- One piece for both ends of a robot's upper arm, at shoulder and elbow: 20 a year.
- Datum: joint axis along x; the arm runs along z, mm.
- Horn of a standard servo: 20 mm disc, face at x −26.5, four M3 screws on a 14 mm circle, centre screw to stay reachable.
- Opposite side: the servo's block ends at x 25.9. A fixed spacer, 5 mm outside and 7 long, stands on it under a screw head.
- At the elbow the block reaches 19.4 mm from the axis in the fork's path. At the shoulder the arm swings back 38° under a flat face 10 mm below the axis.
- Arm bar: 6 mm hexagon on the z axis, starting at z 34, with an M3 × 12 screw into its end.
- Cover: inside 42 × 40 mm from z 36 on; screws at x ±23, y ±4, z 48. Five 1.7 mm leads pass in front.
- Torque: 2 N m at stall. Indoor use.

With a cheek on each side of the servo, the horn gives the torque and the pivot opposite shares the side load. The cheeks are 53 mm apart and 6.5 mm thick. One is screwed to the horn. The other has a 5.3 mm bore that turns on the spacer, and a spot face 0.5 mm deep leaves 0.4 mm of play under the screw head, which so can't clamp the cheek.

The bridge begins at z 24, which clears the elbow's block by 4.6 mm, and the shoulder's by 0.9 mm when the arm is fully back. Behind it a block 41.7 × 18 mm fills the cover's width but leaves its front free for the leads. The bar enters for 23 mm, and its screw pulls it against a 3 mm floor. The screw's head sinks into the bridge.

A raised rim, 1.5 mm high, stops the horn where its screw holes line up. That helps when four screws must be started blind. The fork is PLA, printed on its side, so that the cheeks' layers run from pivot to bar.

The part in FreeCAD (millimetres):

```python
"""Arm fork. Both ends of the upper arm."""

import math
import FreeCAD as App
import Part
from FreeCAD import Vector

UPPER_ARM = 168
HORN_D, HORN_CIRCLE, HORN_BORE = 20, 14, 4.5  # standard case, holes 48 x 10, 25-tooth spline
FORK_HALF, CHEEK, RADIUS, GAP = 26.5, 6.5, 13, 0.6
BUSH_D, BUSH_LENGTH = 5, 7
SADDLE_T, SADDLE_W, SADDLE_ARC = 1.5, 2.5, 110  # the rim on a cheek that the horn stops against
WALL = 2
PLAY = 0.3
SLIP = 0.15
END_PLAY = 0.4
LEAD_IN = 0.6
PILOT = {2.9: 2.3}
CLEAR_M3 = 3.4
HEAD_BORE = 6.2
ROD_AF = 6
ROD_FLOOR = 3
ARM_ROD = 100
ARM_BRIDGE, ARM_SOCKET, ARM_SOCKET_HALF, ARM_PAIR, ARM_SCREW_IN = (24, 31), 57, 9, 4, 48
X, Y, Z = Vector(1, 0, 0), Vector(0, 1, 0), Vector(0, 0, 1)


def polar(radius, angle):
    return radius * math.cos(math.radians(angle)), radius * math.sin(math.radians(angle))


def both(half):
    return -half, half


def block(x, y, z, radius=0, axis=Z):
    """A box between limits, its edges along axis rounded."""
    box = Part.makeBox(x[1] - x[0], y[1] - y[0], z[1] - z[0], Vector(x[0], y[0], z[0]))
    if radius:
        edges = [e for e in box.Edges if abs(e.tangentAt(e.FirstParameter).dot(axis)) > 0.99]
        box = box.makeFillet(radius, edges)
    return box


def peg(d, start, end):
    """A cylinder from start to end."""
    return Part.makeCylinder(d / 2, (end - start).Length, start, end - start)


def cheek(x, to):
    """A bar with a round end about the x axis, chamfered at both ends of its thickness."""
    arc = Part.Arc(Vector(x, -RADIUS, 0), Vector(x, 0, -RADIUS), Vector(x, RADIUS, 0)).toShape()
    sides = Part.makePolygon([
        Vector(x, RADIUS, 0), Vector(x, RADIUS, to), Vector(x, -RADIUS, to), Vector(x, -RADIUS, 0),
    ])
    solid = Part.Face(Part.Wire([arc] + sides.Edges)).extrude(X * CHEEK)
    return solid.makeChamfer(1, [e for e in solid.Edges if e.BoundBox.XLength < 0.01])


def saddle(x):
    """A rim on the cheek, on that side of the horn: the horn slides up to it, and then stands under its screws."""
    def at(radius, angle):
        z, y = polar(radius, angle)
        return Vector(x, y, z)

    inner = HORN_D / 2 + SLIP
    outer = inner + SADDLE_W
    a = SADDLE_ARC / 2
    rim = Part.Wire([
        Part.Arc(at(inner, -a), at(inner, 0), at(inner, a)).toShape(),
        Part.LineSegment(at(inner, a), at(outer, a)).toShape(),
        Part.Arc(at(outer, a), at(outer, 0), at(outer, -a)).toShape(),
        Part.LineSegment(at(outer, -a), at(inner, -a)).toShape(),
    ])
    return Part.Face(rim).extrude(X * SADDLE_T)


def hexagon(flats, z):
    radius = flats / 2 / math.cos(math.radians(30))
    return Part.makePolygon([Vector(*polar(radius, 30 + 60 * k), z) for k in range(7)])


ARM_ROD_END = (UPPER_ARM - ARM_ROD) / 2

half = 23
outside = FORK_HALF + CHEEK

# Two cheeks on the x axis, and their bridge above it
fork = cheek(-outside, ARM_BRIDGE[1]).multiFuse([
    cheek(FORK_HALF, ARM_BRIDGE[1]),
    block(both(outside - 1), both(RADIUS), ARM_BRIDGE),
]).removeSplitter()
fork = fork.common(block(both(outside), both(30), (-40, ARM_BRIDGE[1]), CHEEK * 0.4, Y))
fork = fork.multiFuse([
    block(both(half - WALL - SLIP), both(ARM_SOCKET_HALF), (ARM_BRIDGE[1], ARM_SOCKET), 1.5),
    saddle(-FORK_HALF),
]).removeSplitter()

cuts = []

# Four screws round the access hole of the horn's centre screw
for k in range(4):
    y, z = polar(HORN_CIRCLE / 2, 45 + 90 * k)
    cuts.append(peg(CLEAR_M3, Vector(-outside - 0.5, y, z), Vector(-FORK_HALF + 0.5, y, z)))
cuts.append(peg(HORN_BORE, Vector(-outside - 0.1, 0, 0), Vector(-FORK_HALF + 0.5, 0, 0)))

# The bore that turns on the spacer, and a spot face that leaves end play under the screw's head
pivot = FORK_HALF - GAP + BUSH_LENGTH
bore = BUSH_D + PLAY
cuts.append(peg(bore, X * (pivot - BUSH_LENGTH), X * (pivot + 1)))
cuts.append(peg(HEAD_BORE, X * (pivot - END_PLAY), X * (pivot + 1)))
cuts.append(Part.makeCone(bore / 2, bore / 2 + PLAY, PLAY, X * (pivot - END_PLAY - PLAY), X))

# Blind hex socket; behind the floor, the counterbore of the screw that draws the rod in
flats = ROD_AF + PLAY
cuts.append(Part.Face(hexagon(flats, ARM_ROD_END)).extrude(Z * (ARM_SOCKET - ARM_ROD_END + 0.1)))
cuts.append(Part.makeLoft([hexagon(flats, ARM_SOCKET - LEAD_IN), hexagon(flats + 2 * LEAD_IN, ARM_SOCKET)], True))
cuts.append(peg(CLEAR_M3, Z * (ARM_ROD_END - ROD_FLOOR), Z * (ARM_ROD_END + 0.1)))
cuts.append(peg(HEAD_BORE, Z * (ARM_ROD_END - ROD_FLOOR - 8), Z * (ARM_ROD_END - ROD_FLOOR)))

# Holes for thread-forming screws
for s in (1, -1):
    for y in both(ARM_PAIR):
        cuts.append(peg(PILOT[2.9], Vector(s * (half - 9.5 - 1), y, ARM_SCREW_IN), Vector(s * half, y, ARM_SCREW_IN)))

for tool in cuts:
    fork = fork.cut(tool)

result = fork.removeSplitter()
Part.show(result)
```
